Two of these, 64 mm apart, hold a phone on its long edge on top of a small indoor robot. The phone measures 103 x 54.5 x 13 mm and weighs 100 g; its back faces forward and its screen faces the rear. Each holder sits on a flat deck over one M3 hole, which is the datum. The phone must not flop over when the robot brakes at 1 m/s², yet a user must be able to push it in and pull it out upward with one hand. The camera's window begins 8.75 mm to one side of the datum and must stay clear. Twenty a year are needed, without moulds.

A slot with play could let the phone rock between its two sides at a stop, so the holder has to grip. A laser-cut acrylic strip, bent hot into a U, is its own spring and needs only a simple form.

The strip is 12.5 x 3 mm, which leaves 2.5 mm to the camera window. The front leg leans back 2.5° and stands 56 mm high, so it backs most of the phone. The slot closes from 14 mm at the root to the phone's 13 mm about 30 mm up, near the phone's half height. Above that the rear leg flares out by 14° to guide the phone in.

The shape shown is with the phone in place. The rear leg is formed 2° tighter, for an estimated 3.5 N. Two holders with two faces each, at a friction of 0.3, then hold 4 N against the phone's 1 N.

The 3.4 mm hole is drilled after bending, so it stays round. The leg tips have 1 mm corners.

CAD program (CadQuery, mm):

```python
"""Cradle. As it sits with the phone in it."""

import math
import cadquery as cq

M3_FREE = 3.4
ACRYLIC_T = 3
CRADLE_W = 12.5
CRADLE_CORNER = 1
CRADLE_FLAT, CRADLE_R = 6, 4
CRADLE_LEAN = 2.5  # the front leg and the phone share one lean, which closes the slot from 14 to the phone's 13
CRADLE_FLARE, CRADLE_FLARE_R = 14, 12
CRADLE_FRONT, CRADLE_TIP = 49, 20  # straight lengths of the front leg and of the rear leg's tip
PHONE_T = 13


def cradle_waist():
    """The straight length of the rear leg below its flare, at which the slot has closed to the phone's thickness."""
    lean, bow = math.radians(CRADLE_LEAN), CRADLE_FLARE_R + ACRYLIC_T
    return ((CRADLE_FLAT + CRADLE_R + bow) * math.cos(lean) + CRADLE_R - bow - PHONE_T) / math.sin(lean)


def on_arc(center, radius, angle):
    """The point of an arc at an angle in degrees."""
    a = math.radians(angle)
    return center[0] + radius * math.cos(a), center[1] + radius * math.sin(a)


half = CRADLE_FLAT / 2
outer = CRADLE_R + ACRYLIC_T
bow = CRADLE_FLARE_R + ACRYLIC_T
waist = outer + cradle_waist()
front = (half, outer)  # centres of the front bend and of the flare
flare = (-half - CRADLE_R - bow, waist)

cradle = (
    cq.Workplane("XZ")
    .moveTo(-half, 0)
    .lineTo(half, 0)
    # front leg, up and back down
    .tangentArcPoint(on_arc(front, outer, CRADLE_LEAN), relative=False)
    .polarLine(CRADLE_FRONT, 90 + CRADLE_LEAN)
    .polarLine(ACRYLIC_T, 180 + CRADLE_LEAN)
    .polarLine(CRADLE_FRONT, 270 + CRADLE_LEAN)
    .tangentArcPoint((half, ACRYLIC_T), relative=False)
    .lineTo(-half, ACRYLIC_T)
    # rear leg, up and back down
    .tangentArcPoint((-half - CRADLE_R, outer), relative=False)
    .lineTo(-half - CRADLE_R, waist)
    .tangentArcPoint(on_arc(flare, bow, CRADLE_FLARE), relative=False)
    .polarLine(CRADLE_TIP, 90 + CRADLE_FLARE)
    .polarLine(ACRYLIC_T, 180 + CRADLE_FLARE)
    .polarLine(CRADLE_TIP, 270 + CRADLE_FLARE)
    .tangentArcPoint((-half - outer, waist), relative=False)
    .lineTo(-half - outer, outer)
    .tangentArcPoint((-half, 0), relative=False)
    .close()
    .extrude(CRADLE_W / 2, both=True)
)
cradle = (
    cradle.edges()
    .filter(lambda edge: edge.geomType() == "LINE" and math.isclose(edge.Length(), ACRYLIC_T, abs_tol=1e-5))
    .fillet(CRADLE_CORNER)
)
cradle = cradle.cut(cq.Workplane("XY").circle(M3_FREE / 2).extrude(ACRYLIC_T))

result = cradle
```
